Insulating body that joins two stacked SFP modules to a board. Datum: roof's outer face (z), port mouths (y), column middle (x), mm.

Cell: walls 14.00 apart, roof z 0.25, board z 25.5, rear cover y 62.75. Card slots to SFF-8071 at z 6.35 and 18.9, for modules that lie belly to belly; noses start at y 38.4.

From behind come ten contact carriers, 0.8 thick each, y 51.6 to 62.75, z 1.5 to 25.25. Each has a snap key 4.2 high at z 12.625, catching at y 48.75. Alternate carriers are notched at the board, y 51.6 to 52.85. Beams are 0.2 thick.

Two strip springs, 2.4 high, z 2.5 and 22.7, seat at y 51.1 and push 15 N each. Barbs 3.0 high at x ±4.4.

Wall ledges, 3.5 long, reach in 1.1: z 3.95 and 7.75, y 50.7 and 57.2 (-x); heights swapped on +x.

Plain 1.55 board holes: (-5.2, 61.5), (6, 53.9). Press-fit tails reach 2.2 down. Air must pass to the rear. V-0. 480,000 yearly.

Fine slots, a V-0 rating and 480,000 a year point to injection moulding, in a flame-retardant V-0 grade of PBT with 30% glass.

The body is 13.85 wide at the rear and leans 0.5 degrees, so it slides in from behind. Keyways run over the wall ledges and end against them. The card slots are 9.45 x 1.25 at the mouth and 6.4 deep, drawn from the front. The carriers' pocket is drawn from behind. Along the slots, each beam has a groove, 0.30 wide at its narrowest, that keeps it on its pad.

Rails at the board hold the stack of carriers. Teeth between the rails fit only the notched ones, so the two kinds can't be swapped. Fluted rebates in the front face take the springs' barbs.

Each side is cut back into a duct, 12 high at the rear, for air. Two posts of 1.45 fit the 1.55 holes. At 2.4 long they enter before the tails. A slide forms the board face.

The model, in FreeCAD:

```python
"""Housing. It lies on its roof, with the board's side up (+z)."""

import math

import FreeCAD as App
import Part
from FreeCAD import Vector

T = 0.25
PLAY = 0.05
LATCH_T = 0.3  # sheet of the latch plates
KERF = 0.25  # gap punched round a lanced tab
PITCH = 14.25
PORT_H = 8.95
HEIGHT, DEPTH = 25.25, 63
MID, SEAT = HEIGHT / 2, HEIGHT + T  # middle of the band; the face that seats on the board, 25.5 from the roof
LEG_Z = MID - PORT_H - T - LATCH_T / 2  # from the middle of the band to each leg of a latch plate
ROOT = 0.55  # from a window's end to the middle of the tab that is bent square out of it
LEDGE_Y, LEDGE_Z, LEDGE_WINDOW = (50.7, 57.2), (3.4, 7.2), (4, 1.9)
LEDGE_W = LEDGE_WINDOW[0] - 2 * KERF
DRAFT, SHUT_OFF = 0.5, 3  # lean of the walls, and of those beside which the mould's halves shut
BODY_W, BODY_Y, BODY_END = PITCH - T - 3 * PLAY, 48.8, DEPTH - T
NOSE_W, NOSE_H, NOSE_Y, LEAD_IN, CORNER_R = 11.35, 4.8, 38.4, 0.3, 0.5  # at the root
NOSE_TOP = 2.2  # from the slot's middle, under the SFP module's rear shoulder at 2.25 or more
SLOT_W, SLOT_H, SLOT_L = 9.45, 1.25, 6.4  # at the mouth, from where the draft takes 0.1 off
CARD_Z = 2.85  # the SFP card lies 2.75 over the module's belly, and that 0.1 over the port's floor
SLOT_Z = [MID + side * (LEG_Z + LATCH_T / 2 + CARD_Z) for side in (1, -1)]
NOSE_Z = [z + side * (NOSE_TOP - NOSE_H / 2) for z, side in zip(SLOT_Z, (1, -1))]
SLOT_END = NOSE_Y + SLOT_L
ROOM_W, BEAM_ROOM, RIB_Y = 8.4, 2.84, SLOT_END + 0.8  # room for a slot's beams; from the mouth to RIB_Y, ribs part it into grooves
GROOVE = [(0.42, NOSE_Y), (0.3, SLOT_END), (0.56, RIB_Y)]  # (width, y): it flares where the beam is threaded in
POCKET_W, POCKET_Y, POCKET_Z = 8.6, 51.6, 1.4  # room for the wafers, which bear on its floor
STACK_W, RAIL_H, TOOTH_Y = 8.15, 1.5, 52.8  # rails at the board hold the stack, and teeth between them each wafer without a notch
DUCT_X, DUCT_H, DUCT_Z = 5.3, 12, 15.2  # air passes each side of a housing
CHANNEL_X, CHANNEL_W, CHANNEL_L, CHANNEL_Y = 5.7, 3.6, 5.5, (50.3, 57.7)
KEYWAY_H = 1.2
GATE_X, GATE_Z, GATE_SEAT = -6.3, 5.5, 2  # a shallow groove in one side keeps the gate's stub off the cage's wall
POSTS, POST_D, POST_H = [(-5.2, 61.5), (6, 53.9)], 1.45, 2.4  # for board holes of 1.55
KICK_Y, KICK_Z = 51.1, [MID + side * 10.1 for side in (1, -1)]  # where a kick-out spring's back stands in the housing
REBATE_H, BOW_W = 2.6, 9.8  # its seat, and the window into which its back bows
BARB_X, BARB_D, BARB_L, BARB_BITE = 4.4, 0.8, 3, 0.04  # round barbs on its edges are pressed into flutes of the seat
WAFERS, WAFER_T = 10, 0.8
KEY_H = 4.2
WAFER_X = [(i - (WAFERS - 1) / 2) * WAFER_T for i in range(WAFERS)]
JOG = 0.2
ROW_X = {1: -JOG, -1: JOG}  # over and under a slot; INF-8074: seen into a port, belly down, pads 1 to 10 lie to the right and 11 to 20 to the left
FORWARD, BACK, DOWN = 90, -90, 180  # turns about x, from +z
ORIGIN, X_AXIS, Y_AXIS, Z_AXIS = Vector(0, 0, 0), Vector(1, 0, 0), Vector(0, 1, 0), Vector(0, 0, 1)


def ledge_places(toward):
    """(y, z) of the two ledges that point toward +x or -x; the two sets cross, so that a partition has room for both."""
    return list(zip(LEDGE_Y, LEDGE_Z[::toward]))


def box(width, length, height, place):
    """A box that runs from a place toward +y, centred on it in x and z."""
    x, y, z = place
    return Part.makeBox(width, length, height, Vector(x - width / 2, y, z - height / 2))


def wedge(root, tip, length):
    """A block along +z, from half its width and height at the root to those at the tip."""
    (x, y), (x2, y2) = root, tip
    return Part.makeWedge(-x, 0, -y, -y2, -x2, x, length, y, y2, x2).rotated(ORIGIN, X_AXIS, 90)


def drafted(section, length, way, places, corner=0, lean=DRAFT):
    """Blocks which taper from each place along the way that their steel is drawn."""
    x, y = section[0] / 2, section[1] / 2
    inset = length * math.tan(math.radians(lean))
    if corner:
        inner_x, inner_y = x - corner, y - corner
        across = wedge((x, inner_y), (x - inset, inner_y), length)
        upright = wedge((inner_x, y), (inner_x, y - inset), length)
        quarter = Part.makeCone(corner, corner - inset, length, ORIGIN, Z_AXIS, 90)
        corners = [
            quarter.rotated(ORIGIN, Z_AXIS, angle).translated(Vector(side_x * inner_x, side_y * inner_y, 0))
            for angle, side_x, side_y in ((0, 1, 1), (90, -1, 1), (180, -1, -1), (270, 1, -1))
        ]
        block = across.multiFuse([upright] + corners).removeSplitter()
    else:
        block = wedge((x, y), (x - inset, y - inset), length)
    return Part.makeCompound([block.rotated(ORIGIN, X_AXIS, way).translated(Vector(*place)) for place in places])


def ducts():
    """They lead air from the band between the ports to the vents of the rear cover."""
    length = BODY_END - BODY_Y
    cut = drafted((BODY_W + 2 * CHANNEL_W, DUCT_H), length, FORWARD, [(0, BODY_END, DUCT_Z)], lean=SHUT_OFF)
    return cut.cut(drafted((2 * DUCT_X, HEIGHT), length, BACK, [(0, BODY_Y, DUCT_Z)]))


def channels():
    """They open the housing's sides from the board into the ducts."""
    places = [(side * (CHANNEL_X + CHANNEL_W / 2), y, SEAT) for side in (-1, 1) for y in CHANNEL_Y]
    return drafted((CHANNEL_W, CHANNEL_W), CHANNEL_L, DOWN, places)


def beam_room():
    """About a card slot's middle: one room, which ends in a groove for each beam. It is narrowest at the slot's end, where the mould parts."""
    reach = POCKET_Y - SLOT_END
    waisted = drafted((ROOM_W, BEAM_ROOM), reach, BACK, [(0, SLOT_END - reach, 0)]).fuse(
        drafted((ROOM_W, BEAM_ROOM), reach, FORWARD, [(0, POCKET_Y, 0)])
    )
    room = box(ROOM_W, POCKET_Y - SLOT_END, SLOT_H, (0, SLOT_END, 0))
    parts = [box(ROOM_W, POCKET_Y - RIB_Y, BEAM_ROOM, (0, RIB_Y, 0))]
    outline = [Vector(w / 2, y, 0) for w, y in GROOVE] + [Vector(-w / 2, y, 0) for w, y in GROOVE[::-1]]
    profile = Part.Face(Part.makePolygon(outline + outline[:1]))
    for side in (1, -1):
        groove = profile.extrude(Vector(0, 0, side * BEAM_ROOM))
        parts += [groove.translated(Vector(x + ROW_X[side], 0, 0)) for x in WAFER_X]
    return room.multiFuse(parts).removeSplitter().common(waisted)


def rebates():
    """Seats of the kick-out springs, across the housing's face."""
    parts = []
    for z in KICK_Z:
        parts.append(box(PITCH, KICK_Y - BODY_Y, REBATE_H, (0, BODY_Y, z)))
        parts.append(box(BOW_W, POCKET_Y - BODY_Y, REBATE_H, (0, BODY_Y, z)))
        # Only the round ends of the flutes reach past the window
        for x in (-BARB_X, BARB_X):
            for end in (-1, 1):
                place = Vector(x, BODY_Y, z + end * (BARB_L - BARB_D) / 2)
                parts.append(Part.makeCylinder(BARB_D / 2 - BARB_BITE, POCKET_Y - BODY_Y, place, Y_AXIS))
    return parts[0].multiFuse(parts[1:]).removeSplitter()


housing = drafted((BODY_W, 2 * (SEAT - T)), BODY_END - BODY_Y, FORWARD, [(0, BODY_END, SEAT)], CORNER_R)
housing = housing.cut(Part.makeBox(2 * PITCH, 2 * DEPTH, 2 * SEAT, Vector(-PITCH, -DEPTH, SEAT)))

# Noses with card slots
housing = housing.fuse(
    drafted((NOSE_W, NOSE_H), BODY_Y - NOSE_Y, FORWARD, [(0, BODY_Y, z) for z in NOSE_Z], CORNER_R)
)
housing = housing.cut(drafted((SLOT_W, SLOT_H), SLOT_L, BACK, [(0, NOSE_Y, z) for z in SLOT_Z])).removeSplitter()
fronts = [face for face in housing.Faces if face.CenterOfMass.y < NOSE_Y + 0.01]
housing = housing.makeChamfer(LEAD_IN, [edge for face in fronts for edge in face.Edges])

# From behind: the wafers' pocket with its rails and teeth, the window for their keys, and the rooms for the beams
high = SEAT - RAIL_H
housing = housing.cut(
    drafted((POCKET_W, high - POCKET_Z), BODY_END - POCKET_Y, FORWARD, [(0, BODY_END, (POCKET_Z + high) / 2)])
)
housing = housing.cut(box(STACK_W, BODY_END - TOOTH_Y, 2 * RAIL_H, (0, TOOTH_Y, high)))
for x in WAFER_X[::2]:
    housing = housing.cut(box(WAFER_T + PLAY, TOOTH_Y - POCKET_Y, 2 * RAIL_H, (x, POCKET_Y, high)))
housing = housing.cut(drafted((STACK_W, KEY_H + 2 * PLAY), POCKET_Y - BODY_Y, FORWARD, [(0, POCKET_Y, MID)]))
room = beam_room()
for z in SLOT_Z:
    housing = housing.cut(room.translated(Vector(0, 0, z)))

# Keyways slide over the ledges of the walls and end against them
for toward in (-1, 1):
    for y, z in ledge_places(toward):
        place = (-toward * BODY_W / 2, BODY_Y, z + ROOT - T - PLAY + KEYWAY_H / 2)
        housing = housing.cut(
            drafted((BODY_W - 2 * CHANNEL_X, KEYWAY_H), y + LEDGE_W / 2 + PLAY - BODY_Y, BACK, [place])
        )
housing = housing.cut(
    drafted((GATE_SEAT, GATE_SEAT), BODY_END - BODY_Y, BACK, [(GATE_X - GATE_SEAT / 2, BODY_Y, GATE_Z)])
)
for cut in (ducts(), channels(), rebates()):
    housing = housing.cut(cut)

for x, y in POSTS:
    post = Part.makeCylinder(POST_D / 2, POST_H, Vector(x, y, SEAT))
    rim = [edge for edge in post.Edges if edge.BoundBox.ZMin > SEAT + LEAD_IN]
    housing = housing.fuse(post.makeChamfer(LEAD_IN, rim))

result = housing.removeSplitter()
Part.show(result)
```
